A brittle ring magnet drives the rotor of a vacuum pump at 37,800 rpm. It must not touch the shaft inside it, so this part alone holds it together, centres it and passes its torque on.

Measured from the magnet's lower face:
- Magnet: 27 mm outside, 18 mm bore, 36 mm long, 95 g.
- Aluminium shaft: a land of 27.02 mm diameter from 36 to 51.5 mm, with a 1 mm lead-in, then a step to 28.6 mm.
- Motor bore round the magnet: 32 mm. Keep at least 1.5 mm of running gap.
- Torque up to 0.33 N m.
- Rotor up to 120 °C, in vacuum. It must not short-circuit the magnet's field.
- Quantity: 600 a year.

Titanium grade 5 is strong and not magnetic, so a thin wall will do. The outside is 28.6 mm, level with the shaft's step, which leaves 1.7 mm to the motor.

One honed bore of 26.97 mm serves both fits: 0.03 mm on the magnet and 0.05 mm on the land. At 250 °C it opens by 8.6 × 10⁻⁶ × 230 × 27 = 0.05 mm and drops over the magnet. A lead-in at the top, 1 mm long, starts it on the shaft.

At 51 mm long it grips about 13 mm of the land between the two lead-ins. The fit alone stresses the 0.8 mm wall to 114,000 × 0.05 / 27 = 211 MPa. That presses with about 12.7 MPa and, at a friction of 0.1, holds some 19 N m at rest. Speed and heat raise the stress to about 460 MPa, an estimate still to be tested.

The part in CadQuery (millimetres):

```python
"""Magnet sleeve."""

import cadquery as cq

MOTOR_MAGNET = (27, 18, 36)
SLEEVE_R = 14.3
SLEEVE_FIT = 0.03
SLEEVE_H = 51


def half_section(*corners):
    """The half section of a round piece, from (radius, z) corners."""
    return cq.Workplane("XZ").polyline(corners).close()


bore, top = (MOTOR_MAGNET[0] - SLEEVE_FIT) / 2, SLEEVE_H
sleeve = half_section(
    (bore, 0), (SLEEVE_R, 0), (SLEEVE_R, top), (bore + 0.5, top), (bore, top - 1)
).revolve(360, (0, 0, 0), (0, 1, 0))

result = sleeve
```
